A pipette hangs from the index finger by the rear half of its handle (2.8 N), and the same finger holds against a thumb push of up to 80 N. In millimetres from centreline/foot, this half meets the front one in a flat joint 161 high, 34 wide at the foot and 48 near the top, with fixing points at ±16.5/148, ±13.5/85.5 and ±8.1/26.5, the last through a chassis web that reaches 1 behind the joint; the chassis's 25 neck, flanged to 30.4 at 1.4, leaves through the foot, and a port cover on the left flank reaches 1.6 behind the joint from 124.9 to 141.3. The front half's fascia, 37 wide, rises 2.3 above the top of the joint, and its open end must be closed from behind. A flat cell, 25 x 32 x 6, and its plug must be reached from behind through a door above 112.5, fixed at ±17.3/132.5, a 20 square motor on the axis needs steadying at 65, and 3,000 shells a year are wiped with 70% ethanol.

The finger decides the shape of the back. A hook grows out of the shell and reaches 25 mm behind it, tapering to 15 x 6.4 mm at the tip. It is hollow with 1.4 mm walls like the rest, because a solid root 18 mm high would sink and cool slowly. With 80 N at the very tip, the section 15 mm further in sees 80 x 15 / 190 = 6 MPa, which PC bears easily.

The cell lies on a flat deck, 7 mm behind the joint. A 26 x 13 mm hatch in the deck opens the way to its plug. The cell covers the upper 3.5 mm of the hatch, and the 9.5 mm left are too low for two fingertips, so the plug is drawn with blunt plastic tweezers. The deck's edge carries a kerb 1.4 mm high, which locates the door sideways.

A tongue 0.8 mm long runs along the joint and laps inside the front half, so the thin edges stay in line between screws. Two ribs stand 0.3 to 0.4 mm from the motor's sides. The shell is injection moulded.

The model, in build123d:

```python
"""Rear shell. With the finger hook, a deck for the cell, and a tongue that laps inside the front shell.
The foot is at z = 114.5, the joint at y = 0, and +y points to the rear."""

from functools import cache
from math import cos, pi, radians, sin, tan
from build123d import *

ADD, CUT, KEEP = Mode.ADD, Mode.SUBTRACT, Mode.INTERSECT
UP = (Align.CENTER, Align.CENTER, Align.MIN)
SIDES = (-1, 1)
WALL, DRAFT, RIB_DRAFT, PLAY = 1.4, 1, 0.6, 0.2
LAP = 0.8
KERB = 1.4
PILOT, CLEAR, SPOT, BOSS, CUP = 1.8, 2.5, 4.6, 4.6, 7.6  # holes and bosses for 2.2 mm tapping screws
SHELL_Z, SHELL_TOP, ROOF_R, SHOULDER_R = 114.5, 275.5, 43, 4
HANDLE = [(112, 17.1, 17.1, 2), (145, 18.6, 17.5, 2.3), (178, 20.8, 17.5, 2.7), (211, 23, 17.5, 3), (244, 24, 17.5, 3.2), (277, 22.8, 17.5, 3.2)]
HOOK = [(12, 17, 213, 12), (20, 14.5, 216.3, 8), (28, 12.3, 218, 5.6), (36, 10.3, 218.4, 4.4), (43, 7.5, 218.4, 3.2)]  # y, half-width, z, half-height
DECK_Y, DOOR_Z, DOOR_SCREW, CREST_W, CREST_H = 7, 227, (17.3, 247), 36, 1.9
TOP_SCREW, GRIP_SCREW, MID_SCREW, MID_SEAT_Y, CRADLE_Z = (16.5, 262.5), (13.5, 200), (8.1, 141), 9.2, 179
PORT_Y, PORT_Z, PORT_H, PORT_D = -3.9, 246, 11.4, 9.2  # centred on the socket; takes a micro USB overmould of 10.6 x 8.5
PORT_SEAT_X, PORT_WALL, COVER_Y, COVER_Z = -21.9, 1.2, (-9.6, 1.8), (239.2, 256)
SCREEN_Z = 259.5
HATCH_W = 26
HATCH_H = 13
HATCH_Z = 235
RELIEF_D = 25
MOTOR_W = 20


def lean(length, angle=RIB_DRAFT):
    return abs(length) * tan(radians(angle))


def pair(*places):
    return [(s * x, z) for x, z in places for s in SIDES]


def at_y(y):
    """A sketch plane with x to the right and z up; it extrudes toward the front."""
    return Plane.XZ.offset(-y)


def rib(width, z0, z1, y0, y1, x=0, mode=ADD, draft=RIB_DRAFT):
    """A drafted block along y that has its sizes at y0."""
    with BuildSketch(at_y(y0)) as section:
        with Locations((x, (z0 + z1) / 2)):
            Rectangle(width, z1 - z0)
    extrude(section.sketch, y0 - y1, taper=draft, mode=mode)


def pegs(places, d, tip, root, mode=ADD, draft=RIB_DRAFT):
    """Drafted bosses or holes along y at each (x, z), d across at the tip."""
    planes = [Plane((x, tip, z), z_dir=(0, root - tip, 0)) for x, z in places]
    add([Solid.make_cone(d / 2, d / 2 + lean(root - tip, draft), abs(root - tip), p) for p in planes], mode=mode)


def holes(places, d, z0, z1, mode=CUT):
    with Locations([(x, y, z0) for x, y in places]):
        Cylinder(d / 2, z1 - z0, align=UP, mode=mode)


def half_section(z, half, depth, n):
    """The front half of a superellipse, leaning in from the parting plane."""
    points = []
    for k in range(13):
        c, s = cos(k * pi / 12), abs(sin(k * pi / 12))
        r = (abs(c) ** n + s ** n) ** (-1 / n)
        points.append((r * c * (half - lean(depth * r * s, DRAFT)), -depth * r * s, z))
    ways = [Vector(-lean(1, DRAFT), s, 0) * depth * pi / 12 for s in SIDES]
    return Face(Wire([Edge.make_spline(points, ways, parameters=list(range(13)), scale=False), Edge.make_line(points[-1], points[0])]))


@cache
def handle_body(inset=0, side=-1):
    with BuildPart() as body:
        loft([half_section(z, half - inset, depth - inset, n) for z, half, depth, n in HANDLE])
        with BuildSketch(at_y(0)):
            with Locations((0, SHELL_TOP - ROOF_R)):
                Circle(ROOF_R - inset)
                Rectangle(2 * ROOF_R - 10, SHELL_TOP - ROOF_R - SHELL_Z - inset, align=(Align.CENTER, Align.MAX))
        extrude(amount=25, taper=RIB_DRAFT, mode=KEEP)
        fillet([e for e in body.edges() if e.bounding_box().min.Z > SCREEN_Z and e.bounding_box().min.Y < -1], SHOULDER_R - inset)
    return body.part if side < 0 else body.part.mirror(Plane.XZ)


def hook_body(inset=0):
    with BuildPart() as hook:
        for y, half, z, high in HOOK:
            with BuildSketch(at_y(min(y, HOOK[-1][0] - inset))):
                with Locations((0, z)):
                    Ellipse(half - inset, high - inset)
        loft()
        if not inset:
            fillet(hook.faces().sort_by(Axis.Y)[-1].edges(), 1.2)
    return hook.part


def seam(outer, inner, y=0):
    """The band between two insets of the handle's outline at y."""
    big, small = (section(handle_body(inset, 1), at_y(y), mode=Mode.PRIVATE) for inset in (outer, inner))
    return big - small


def port_pad(end):
    rib(6, COVER_Z[0] - PORT_WALL, COVER_Z[1] + PORT_WALL, 0, end, x=PORT_SEAT_X + PORT_WALL - 3, draft=-RIB_DRAFT)


def port_notch(side):
    """One shell's share of the charging port, and of the rebate in which its cover seats."""
    rib(6, *COVER_Z, 0, COVER_Y[side > 0], x=PORT_SEAT_X - 3, mode=CUT)
    rib(4, PORT_Z - PORT_H / 2, PORT_Z + PORT_H / 2, 0, PORT_Y + side * PORT_D / 2, x=PORT_SEAT_X, mode=CUT)


def cell_bay():
    """What the door and the cell take from the rear shell. It leaves a kerb and a step, which lap inside the door."""
    with BuildPart() as kerb:
        extrude(seam(WALL + PLAY, WALL + PLAY + 1, DECK_Y + KERB), 2 * KERB, dir=(0, -1, 0))
        rib(60, DOOR_SCREW[1] - CUP / 2, DOOR_SCREW[1] + CUP / 2, DECK_Y - 2, 20, mode=CUT, draft=-DRAFT)
    with BuildPart() as bay:
        rib(60, DOOR_Z, 290, DECK_Y, 25, draft=-DRAFT)
        add(kerb.part, mode=CUT)
        add(split(handle_body(WALL + PLAY / 2, 1), Plane((0, DECK_Y, DOOR_Z + KERB), z_dir=(0, lean(1, DRAFT), 1)), Keep.BOTTOM, Mode.PRIVATE), mode=CUT)
    return bay.part


with BuildPart() as ribs:
    rib(60, DOOR_Z - 1, 290, DECK_Y - WALL, 25, draft=-DRAFT)
    for s in SIDES:
        rib(18, CRADLE_Z, CRADLE_Z + 1.1, 0, 20, x=s * (MOTOR_W / 2 + PLAY + 9.2), draft=-RIB_DRAFT)
    port_pad(DECK_Y)
    pegs(pair(TOP_SCREW, GRIP_SCREW), CUP, 0, 20)
    pegs(pair(DOOR_SCREW), BOSS, 1, DECK_Y)
    pegs(pair(MID_SCREW), BOSS, 1, MID_SEAT_Y)
    pegs(pair(MID_SCREW), CUP, MID_SEAT_Y - WALL, 20)
with BuildPart() as tongue:
    extrude(seam(WALL / 2, WALL - 0.05), LAP, dir=(0, -1, 0))
    rib(8, *COVER_Z, 1, -2 * LAP, x=PORT_SEAT_X, mode=CUT, draft=-DRAFT)
with BuildPart() as shell:
    add([handle_body(0, 1), hook_body()])
    with BuildSketch(at_y(0)), Locations((0, SHELL_TOP - ROOF_R)):  # a crest closes the end of the fascia
        Circle(ROOF_R + CREST_H)
        Rectangle(CREST_W, 2 * ROOF_R, align=(Align.CENTER, Align.MIN), mode=KEEP)
    extrude(amount=-WALL)
    add(cell_bay(), mode=CUT)
    add(handle_body(WALL, 1) + hook_body(WALL) - ribs.part, mode=CUT)
    port_notch(1)
    add(tongue.part)
    holes([(0, 0)], RELIEF_D + 2 * PLAY, SHELL_Z - 1, SHELL_Z + WALL + 0.5)
    pegs(pair(TOP_SCREW, GRIP_SCREW), SPOT, 2, 20, CUT)
    pegs(pair(TOP_SCREW, GRIP_SCREW), CLEAR, 2, 0, CUT)
    pegs(pair(DOOR_SCREW), PILOT, 1, DECK_Y, CUT)
    pegs(pair(MID_SCREW), SPOT, MID_SEAT_Y, 20, CUT)
    pegs(pair(MID_SCREW), CLEAR - 0.1, MID_SEAT_Y, 1, CUT)
    rib(HATCH_W, HATCH_Z - HATCH_H / 2, HATCH_Z + HATCH_H / 2, DECK_Y, DECK_Y - WALL, mode=CUT)  # the cell's plug is reached here

result = shell.part
```
